This is the visible rod of an electric actuator in a filling machine. It slides 152.4 mm in and out through a dry plastic bush and a rubber wiper, with 11.1 kN in push or pull. Quantity: 400 a year.

Bush and wiper are made for a rod of 30.13 mm. From the rear end face as datum, a nut housing screws in with an M25 x 1.5 spigot, 14 mm long, and seats on that face. A rod end with the same thread and length seats on the front face, 187.7 mm ahead.

Between the two spigots lies an inner tube, 19 mm outside. Grease has to flow along the outside of it from front to rear. The surface is hosed down with cleaning agents every day, and any rust or scratch would end the wiper's life.

Rust would ruin the wiper, so the rod is stainless 316. I start from drawn tube rather than bar, which saves boring 188 mm of tough steel. After threading, the outside is ground to 30.13 mm for bush and wiper.

The bore is 23 mm. That leaves a 2 mm gap round the inner tube for grease, and a wall of 3.6 mm.

Both ends have 15 mm of M25 x 1.5 thread and a 3 mm relief, so the spigots seat on the end faces and not on the thread's run-out. The relief, 25.3 mm across, is the weakest section: 11,100 / 210 = 53 MPa. About 10 mm of thread is fully engaged. Even if only half of that cylinder carried, the shear would be 11,100 / 393 = 28 MPa.

With the same thread at each end, one tool and one gauge serve both.

The model, in CadQuery:

```python
"""Thrust tube."""

import cadquery as cq

STROKE = 152.4
OVERTRAVEL = 1.5  # free run beyond each end of the stroke before a bumper is met
CAP_L, CASE_L, BLOCK_L, HOUSING_L, HEAD_L = 17, 35.4, 50.8, 226.1, 29.2
CASE_X = CAP_L
BLOCK_X = CASE_X + CASE_L
HOUSING_X = BLOCK_X + BLOCK_L
HEAD_X = HOUSING_X + HOUSING_L
FACE_X = HEAD_X + HEAD_L
ROD_D = 30.13
ROD_BORE = 23
ROD_THREAD = 25
ROD_THREAD_L = 14
RELIEF_W = 3
SHOULDER_X, ROD_END_L = FACE_X + 17.3, 12.7
TUBE_X = HEAD_X - OVERTRAVEL - STROKE
TUBE_L = SHOULDER_X - ROD_END_L - TUBE_X
TUBE_THREAD_L = ROD_THREAD_L + 4
TUBE_RELIEFS = [(ROD_THREAD + 0.3, TUBE_THREAD_L - RELIEF_W, RELIEF_W), (ROD_THREAD + 0.3, TUBE_L - TUBE_THREAD_L, RELIEF_W)]


def disc(d, z, width):
    return cq.Workplane("XY", origin=(0, 0, z)).circle(d / 2).extrude(width)


tube = (
    disc(ROD_D, 0, TUBE_L)
    .edges("%CIRCLE").chamfer(0.5)
    .cut(disc(ROD_BORE, 0, TUBE_L))
    .cut(disc(ROD_THREAD, 0, TUBE_THREAD_L))
    .cut(disc(ROD_THREAD, TUBE_L - TUBE_THREAD_L, TUBE_THREAD_L))
    .faces("<Z or >Z").edges(cq.selectors.RadiusNthSelector(0)).chamfer(0.3)
)
for relief in TUBE_RELIEFS:
    tube = tube.cut(disc(*relief))

result = tube
```
